Behind the impeller of a rescue buoy's water jet, one insert should straighten the swirl, speed up the flow a little and keep children's fingers off the blades. Measure aft from its front edge. The PA6-GF30 duct's bore tapers from 117.4 mm at 0 to 117.0 mm at 20 mm. There a lip of 109 mm bore, 3 mm long, stops the insert and ends the boat. The blades end 22 mm ahead of the front edge, and the shaft's 22 mm hub line should be continued from 3 mm behind the shaft's end. ISO 13857 allows openings of up to 8 mm if they lie 40 mm from the blades. The flow is 30 litres a second of sea water, and its swirl can load the insert with up to 2.8 N m. Annual quantity: 1,200.

The insert joins permanently to the duct, so it is moulded in the same PA6-GF30 and can be welded in.

Five straight vanes run from a 22 mm hub to the rim. At about 34 mm radius each takes 2.8 / (5 x 0.034) = 16 N, held at both ends, so 1.8 mm at the front edge is enough. They thicken to 2.8 mm aft, which is their draft. Their roots have R1.

The ring's bore falls from 114.2 to 109 mm and forms the nozzle. Four hoops at 9 mm pitch, 2 mm thick, leave 7 mm gaps. The narrowest plane is 20 mm aft of the front edge, so 42 mm from the blades.

The hoops are thickest at that plane and thin both ways, so core and cavity part there. They stand 2.5 mm into the lip, which protects them. The hub is hollow toward the shaft, keeping its wall near 2 mm, and a cap closes its aft end.

CAD program (build123d, mm):

```python
"""Vane ring."""

import math
from build123d import *

COLLAR_STATION, COLLAR_D = 770, 137
TAIL_STATION, DUCT_STATION, DUCT_D, HOUSING_WALL = 1000, 920, 124.6, 3
DUCT_DRAFT = 0.6  # the duct averages 124
OUTLET_D = 109
VANE_STATION, VANE_COUNT, VANE_T, VANE_RING_NOSE, VANE_PLAY = 977, 5, (1.8, 2.8), 1.5, 0.1
GUARD_RADII, GUARD_L, GUARD_T, GUARD_OUT = (19.5, 28.5, 37.5, 46.5), 8, (1.5, 2), 2.5  # hoops 7 apart, over 40 behind the blades: ISO 13857 for children's fingers
VANE_SETBACK, VANE_ROOT_R = 2, 1
VANE_L = TAIL_STATION - HOUSING_WALL - VANE_STATION
HUB_D = 22


def tan(angle):
    return math.tan(math.radians(angle))


def turned(*points):
    """A solid of revolution about z, from (radius, z) corners."""
    with BuildPart() as body:
        with BuildSketch(Plane.XZ):
            Polygon(*points, align=None)
        revolve(axis=Axis.Z)
    return body.part


def housing_r(station):
    """The outside radius of a jet housing."""
    if station > DUCT_STATION:
        return DUCT_D / 2 - (station - DUCT_STATION) * tan(DUCT_DRAFT)
    return (COLLAR_D + (DUCT_D - COLLAR_D) * (station - COLLAR_STATION) / (DUCT_STATION - COLLAR_STATION)) / 2


def guard_hoops(out, thickness):
    """The part of the hoops that lies before or behind the vanes' trailing edges, and thins to this."""
    side = [(GUARD_T[1] / 2, 0), (thickness / 2, out)]
    with BuildPart() as hoops:
        with BuildSketch(Plane.XZ):
            with Locations(*[(r, VANE_L) for r in GUARD_RADII]):
                Polygon(*side, *((-x, z) for x, z in side[::-1]), align=None)
        revolve(axis=Axis.Z)
    return hoops.part


front, rear = (housing_r(s) - HOUSING_WALL - VANE_PLAY for s in (VANE_STATION, VANE_STATION + VANE_L))
hub, wall, taper = HUB_D / 2, 2, VANE_L * tan(1)
with BuildPart() as vane:
    for z, thickness in zip((VANE_SETBACK, VANE_L), VANE_T):
        with BuildSketch(Plane.XY.offset(z)):
            with Locations((hub - 1, 0)):
                Rectangle(rear - hub + 0.5, thickness, align=(Align.MIN, Align.CENTER))
    loft(ruled=True)
    fillet(vane.edges().group_by(Axis.Z)[0].filter_by(Axis.X), 0.7)
with BuildPart() as ring:
    add(turned((front - VANE_RING_NOSE, 0), (front, 0), (rear, VANE_L), (OUTLET_D / 2, VANE_L)))
    add(turned((hub - wall, 0), (hub, 0), (hub + taper, VANE_L), (hub - 5, VANE_L), (hub - wall - taper, VANE_L - 1.5)))
    with PolarLocations(0, VANE_COUNT, start_angle=90):
        add(vane.part)
    add(guard_hoops(-GUARD_L, GUARD_T[0]))
    fillet(ring.edges().filter_by(lambda e: e.geom_type in (GeomType.ELLIPSE, GeomType.HYPERBOLA)), VANE_ROOT_R)
    add(guard_hoops(GUARD_OUT, GUARD_T[1] - 2 * GUARD_OUT * tan(2)))
    add(turned((0, VANE_L), (hub + taper, VANE_L), (hub - 4, VANE_L + GUARD_OUT), (0, VANE_L + GUARD_OUT)))

result = ring.part
```
